The block carries a gripper's holding clamp on the body's flat side. x runs along the body from the pad's axis, z up from the mounting face, y out from the side.

Body: M3 threads at x −11.5, 3.4, 18.3 and 33.2 (z 27.5) and x −11.5 (z 44.5); 3 mm dowels at x −11.5 (z 36) and x 11 (z 27.5); 2.5 mm air outlet at x 38, z 33.5.

Inside, on an axis at y 10.8, z 38.5: a 15 mm air piston, its front face travelling from x 16 to 29.5; a 10.5 mm spring seated at x 6.5; a 7.4 mm wedge shank; and a roller cage 6.8 × 10 × 9.6 mm, centred between x −5 and 1.75. A 12 mm pad head stands 5 mm out at z 39.5. Opposite it an M16 × 1 cap takes 1,500 N outward. An M17 × 1 cap closes the cylinder.

Room: y 25, z 51. Air 8 bar. 400 a year.

The clamp's 1,500 N tries to push the cap out and lift the block off the body. The load acts 11 mm above the lower row of screws, so the single upper screw takes 1,500 × 11 / 17 = 970 N. That and the short cap thread speak for steel. I mill the block from C45 flat bar, 57.5 × 21.5 × 24 mm, and nickel plate it.

Thread, 15 mm cylinder, spring room and wedge passage are one stepped bore from the right end. A cone leads the piston's seal in. The bore's floor at x 16 stops the piston.

The cage slides in a window milled from the body side, with corners cleared by the cutter so that the square cage fits. The pad's room and the air inlet open on the same side.

Two 2 mm holes below vent the spring room and show the cage's position. The thinnest wall is 0.5 mm, above the thread of the loaded cap, a weak spot to be tested; over the cylinder it is 2 mm.

The part in CadQuery (millimetres):

```python
"""Clamp housing. x and z are the brief's; y runs from the body's middle, so the body's side lies at y 38.5."""

import math
import cadquery as cq

RIGHT = (1, 0, 0)
FRONT = (0, -1, 0)
BACK = (0, 1, 0)
DOWN = (0, 0, -1)
DRILL_ANGLE = 140
EDGE = 0.3
CONE, CONE_ANGLE = 0.9, 30  # a seal's lead-in begins so much wider than its bore
CONE_L = CONE / 2 / math.tan(math.radians(CONE_ANGLE))
WIDTH = 77
SIDE_Y = WIDTH / 2
CORD_DEPTH = 1.2
PILOT_IN = (35, 36.8)
PILOT_SEAL = (36.5, 35.2)
BLOCK_X, BLOCK_T, BLOCK_Z, BLOCK_EDGE = (-15, 42.5), 21.5, (24, 48), 1
BLOCK_FACE = SIDE_Y + BLOCK_T
BLOCK_SCREW_X, BLOCK_SCREW_PITCH, BLOCK_SCREW_Z, BLOCK_SINK = -11.5, 14.9, (27.5, 44.5), 3.2
BLOCK_SCREWS = [(BLOCK_SCREW_X + k * BLOCK_SCREW_PITCH, BLOCK_SCREW_Z[0]) for k in range(4)] + [(BLOCK_SCREW_X, BLOCK_SCREW_Z[1])]
BLOCK_DOWELS = [(BLOCK_SCREW_X, 36), (11, BLOCK_SCREW_Z[0])]
CLAMP_Y, CLAMP_Z, PAD_Z = 49.3, 38.5, 39.5
ADJUSTER_D = 16
END_CAP_D = 17
END_CAP_L = 4.2
CLAMP_BORE, CLAMP_STROKE, CLAMP_RESERVE, CLAMP_MOUTH = 15, 3, 10.5, 8.7
CLAMP_PISTON_X = 19
SPRING_POCKET_D = 10.8
CLAMP_DEPTH = BLOCK_X[1] - CLAMP_PISTON_X + CLAMP_STROKE
SPRING_X = 6.5
ROLLER_X = -3.5
CAGE_L = 6.8
CAGE_H = 9.6
CAGE_PLAY = 0.1
WEDGE_D = 7.4
WEDGE_X = -10
WINDOW_X = (ROLLER_X - (CAGE_L + CLAMP_STROKE) / 2 - CAGE_PLAY, ROLLER_X + (CAGE_L + CLAMP_RESERVE) / 2 + CAGE_PLAY)
WINDOW_H, WINDOW_DEPTH, WINDOW_R, WINDOW_INSET = CAGE_H + CAGE_PLAY, 16.8, 1.6, 1.1
WINDOW_CORNERS = [(x + s * WINDOW_INSET, CLAMP_Z + t * (WINDOW_H / 2 - WINDOW_INSET)) for x, s in zip(WINDOW_X, (1, -1)) for t in (-s, s)]
VENT_X, SIGHT_X = 11, -3  # the brass cage begins to uncover the sight hole when the hold is down to the rated grip
PAD_HEAD_D = 12
PAD_ROOM = 5.4
# Normal, points, lead and cuts (kind, diameter, depth) of the holes
BLOCK_HOLES = [
    # screws
    (BACK, [(x, BLOCK_FACE, z) for x, z in BLOCK_SCREWS], 0, [("drill", 3.2, BLOCK_T + 0.5), ("flat", 5.8, BLOCK_SINK)]),
    # adjusting cap
    (BACK, [(0, BLOCK_FACE, PAD_Z)], 0, [("flat", ADJUSTER_D - 1, 7.3), ("tap", ADJUSTER_D, 5.8)]),
    # cylinder
    (RIGHT, [(BLOCK_X[1], CLAMP_Y, CLAMP_Z)], 0.2, [
        ("flat", END_CAP_D - 1, CLAMP_MOUTH), ("flat", CLAMP_BORE - 0.5, CLAMP_DEPTH), ("flat", SPRING_POCKET_D, BLOCK_X[1] - SPRING_X),
        ("flat", WEDGE_D + 0.8, BLOCK_X[1] - WINDOW_X[1] + 1), ("flat", WEDGE_D + 0.4, BLOCK_X[1] - WEDGE_X + CLAMP_STROKE + 0.3),
        ("cone", CLAMP_BORE, CLAMP_MOUTH), ("bore", CLAMP_BORE, CLAMP_DEPTH), ("tap", END_CAP_D, END_CAP_L + 2)]),
    # room for the pad's head
    (FRONT, [(0, SIDE_Y, PAD_Z)], EDGE, [("flat", PAD_HEAD_D + 0.2, PAD_ROOM)]),
    # O-ring seat
    (FRONT, [(PILOT_SEAL[0], SIDE_Y, PILOT_SEAL[1])], 0, [("flat", 10, CORD_DEPTH)]),
    # air inlet
    (FRONT, [(PILOT_IN[0], SIDE_Y, PILOT_IN[1])], 0, [("drill", 2, 5)]),
    # dowels
    (FRONT, [(x, SIDE_Y, z) for x, z in BLOCK_DOWELS], EDGE, [("drill", 2.8, 3.9), ("ream", 3.03, 3.3)]),
    # vent of the spring room, sight hole
    (DOWN, [(x, CLAMP_Y, BLOCK_Z[0]) for x in (VENT_X, SIGHT_X)], 0, [("drill", 2, 10.5)]),
]


def at(point, normal):
    """The place at point whose z is normal; its x is the product's x, or y on the ends."""
    return cq.Location(cq.Plane(origin=point, xDir=(0, 1, 0) if normal[0] else (1, 0, 0), normal=normal))


def point_length(d):
    return d / 2 / math.tan(math.radians(DRILL_ANGLE / 2))


def add_section(form, points):
    """Add a half section of (diameter, z) points, revolved about z, to the form."""
    return form.polyline([(d / 2, z) for d, z in points]).close().revolve(360, (0, 0, 0), (0, 1, 0))


def hole_form(lead, cuts):
    """The room of one hole, its mouth at the origin."""
    widest = max(d for _, d, _ in cuts)
    form = cq.Workplane("XZ")
    for kind, d, depth in cuts:
        if kind == "cone":
            form = add_section(form, [(0, -depth), (d + CONE, -depth), (d, -depth - CONE_L), (0, -depth - CONE_L)])
        else:
            point = point_length(d) if kind == "drill" else 0
            form = add_section(form, [(0, 0), (d, 0), (d, -depth), (0, -depth - point)])
    if lead:
        form = add_section(form, [(0, 0), (widest + 2 * lead, 0), (widest, -lead), (0, -lead)])
    return form.val()


block = (
    cq.Workplane(origin=(BLOCK_X[0], SIDE_Y, BLOCK_Z[0]))
    .box(BLOCK_X[1] - BLOCK_X[0], BLOCK_T, BLOCK_Z[1] - BLOCK_Z[0], centered=False)
    .edges("|Y").chamfer(BLOCK_EDGE)
    .faces(">Y").edges().chamfer(0.2)
)
for normal, points, lead, cuts in BLOCK_HOLES:
    form = hole_form(lead, cuts)
    for point in points:
        block = block.cut(cq.Workplane(obj=form.moved(at(point, normal))))

# Window in which the cage slides, with its corners cleared
window = (
    cq.Workplane("XZ", origin=(0, SIDE_Y, 0))
    .center(sum(WINDOW_X) / 2, CLAMP_Z)
    .rect(WINDOW_X[1] - WINDOW_X[0], WINDOW_H)
    .extrude(-WINDOW_DEPTH)
)
corners = (
    cq.Workplane("XZ", origin=(0, SIDE_Y, 0))
    .pushPoints(WINDOW_CORNERS)
    .circle(WINDOW_R)
    .extrude(-WINDOW_DEPTH)
)

result = block.cut(window.union(corners))
```
